Each wing of a towed submersible doubles as a 53 litre ballast tank. This part closes it at the root.
- Datum: the axis of the wing's tubular spar, 63.5 mm outside, which passes through and ends flush with the inboard face. There the wing shaft's 80 mm shoulder covers the joint.
- The wing's section is symmetric, 140 mm thick, from 305 mm ahead of the axis to 905 mm behind. It tapers to 86 mm thick 888 mm further out.
- The skins are 4 mm plastic. They grow about 80 µm per metre and °C more than steel, and have to stay sealed from -10 to 40 °C.
- A cable gland, M16 x 1.5 with a 9 mm stem, sits 95 mm ahead on the chord line.
- An air elbow, M12 x 1.5 with a 9 mm stem, sits 110 mm behind and 46 mm above it.
- The wing's twisting load on the spar reaches 250 N m.
- Two per boat, port and starboard, so four a year.

The two fittings set the thickness: a 9.53 mm plate gives their 9 mm stems a full length of thread. In S355 it welds straight to the spar, through a hole with 0.1 mm of gap all round.

The outline follows the inside of the skins, about 1.13 m long and 127 mm deep, and is cut off square where it would thin to 8 mm. All round it stands 2 mm back from them for a bead of elastic adhesive. Behind its square tail end the skins run on for some 45 mm before they meet; that wedge, 12 mm high at the plate, has to be filled with the same adhesive, or the tank leaks. Toward the tail a skin moves 0.83 m × 80 µm × 25 °C = 1.7 mm either way, which a thin, hard joint would not survive.

The skins grow along the spar too: from the middle of the wing to this end that is 0.44 m × 80 µm × 25 °C = 0.9 mm either way. Lands by the spar, to locate the skins, would leave only 0.15 mm of adhesive there, a sixth of that movement, and the seal would fail. So this plate has none, and the wing's other ribs locate the skins. The bead has most to bear at the tail, where both movements make √(1.7² + 0.9²) = 1.9 mm. That stretches its 2 mm to √(2² + 1.9²) = 2.8 mm, or by 40%; an elastic polyurethane typically breaks beyond 300%.

The section is symmetric, so the same plate turned over serves the other side, with its elbow still uppermost. It is laser-cut, then tapped with the two fine threads.

The part in OpenSCAD (millimetres):

```openscad
// Wing root rib. The tank's end wall, tapped for the cable's gland and the air hose's elbow; to port it is turned over.

$fn = 192;

T10 = 9.53;
WELD_GAP = 0.1;
FOIL_T = 4;
BEAD = 2;  // the skins lie on a bead of elastic adhesive all round, which lets them grow and shrink
WING = [[622, 305, -905, 140], [1510, 270, -350, 86]];  // station, leading edge, trailing edge, thickness
SPAR_D = 63.5;
WING_CABLE_X = 95;
WING_PORT = [-110, 46];

CUT_OFF = 4;  // half the height of the square ends
STEPS = 16;   // facets between two points of a spline
eps = 0.01;

function bezier(p, u) =
    p[0] * pow(1 - u, 3) + p[1] * 3 * u * pow(1 - u, 2) + p[2] * 3 * u * u * (1 - u) + p[3] * pow(u, 3);

// A point of half a symmetric section, so deep under its surface: u runs from 0 at the nose over 1 at the crest to 2 at the tail.
function foil_point(row, depth, u) =
    let (
        lead = row[1], trail = row[2], chord = lead - trail, half = row[3] / 2,
        nose = [[lead, 0], [lead - 0.04 * half, 0.7 * half], [lead - 0.16 * chord, half], [lead - 0.32 * chord, half]],
        tail = [nose[3], [lead - 0.55 * chord, half], [lead - 0.8 * chord, 0.5 * half], [trail, 0]],
        curve = u < 1 ? nose : tail,
        v = u < 1 ? u : u - 1,
        along = bezier(curve, v + 1e-4) - bezier(curve, v - 1e-4),
        ahead = along / norm(along)
    )
    bezier(curve, v) + [-ahead[1], ahead[0]] * depth;

// Where the half section crosses the height down_to between low and high.
function solve(row, depth, down_to, low, high, rising, turns = 30) =
    let (middle = (low + high) / 2)
    turns == 0 ? middle :
    (foil_point(row, depth, middle)[1] > down_to) == rising
        ? solve(row, depth, down_to, low, middle, rising, turns - 1)
        : solve(row, depth, down_to, middle, high, rising, turns - 1);

// Slopes of the smooth cubic spline through the points p; those at its ends stay.
function slopes(p, m, turns = 50) =
    turns == 0 ? m :
    slopes(p, [
        for (i = [0 : len(p) - 1])
            i == 0 || i == len(p) - 1 ? m[i] : (3 * (p[i + 1] - p[i - 1]) - m[i - 1] - m[i + 1]) / 4
    ], turns - 1);

function end_slope(a, b, c, d) = (-11 * a + 18 * b - 9 * c + 2 * d) / 6;

function spline(p) =
    let (
        n = len(p) - 1,
        first = end_slope(p[0], p[1], p[2], p[3]),
        last = -end_slope(p[n], p[n - 1], p[n - 2], p[n - 3]),
        m = slopes(p, [for (i = [0 : n]) i == 0 ? first : i == n ? last : (p[i + 1] - p[i - 1]) / 2])
    )
    [
        for (i = [0 : n - 1], k = [0 : STEPS - 1])
            let (t = k / STEPS)
            p[i] * (1 + 2 * t) * pow(1 - t, 2) + m[i] * t * pow(1 - t, 2)
                + p[i + 1] * t * t * (3 - 2 * t) + m[i + 1] * t * t * (t - 1),
        p[n]
    ];

// The nose and the tail of a half section, which meet at its crest.
function foil_line(row, depth, down_to) =
    let (
        first = solve(row, depth, down_to, -0.2, 1, true),
        last = solve(row, depth, down_to, 1, 2.6, false),
        nose = [
            [foil_point(row, depth, first)[0], down_to],
            for (k = [1 : 9]) foil_point(row, depth, first + (1 - first) * k / 10),
            foil_point(row, depth, 1)
        ],
        tail = [
            for (k = [0 : 7]) foil_point(row, depth, 1 + (last - 1) * k / 8),
            [foil_point(row, depth, last)[0], down_to]
        ],
        front = spline(nose),
        back = spline(tail)
    )
    [for (p = front) p, for (i = [1 : len(back) - 1]) back[i]];

function foil_row(foil, station) =
    foil[0] + (foil[1] - foil[0]) * (station - foil[0][0]) / (foil[1][0] - foil[0][0]);

// What lies so far inside the skins, cut off square where it gets thin.
// The wing tapers outwards, so the rib's outer face sets its size.
module rib_outline(foil, start, thickness, gap) {
    upper = foil_line(foil_row(foil, start + thickness), FOIL_T + gap, CUT_OFF);
    polygon([
        for (p = upper) p,
        for (i = [len(upper) - 1 : -1 : 0]) [upper[i][0], -upper[i][1]]
    ]);
}

// openings: [diameter, x] of the holes on the chord line.
module rib(foil, start, thickness, openings) {
    linear_extrude(thickness)
        difference() {
            rib_outline(foil, start, thickness, BEAD);
            for (o = openings)
                translate([o[1], 0])
                    circle(d = o[0]);
        }
}

difference() {
    rib(WING, WING[0][0], T10, [[SPAR_D + 2 * WELD_GAP, 0], [16, WING_CABLE_X]]);
    translate([WING_PORT[0], WING_PORT[1], -eps])
        cylinder(d = 12, h = T10 + 2 * eps);
}
```
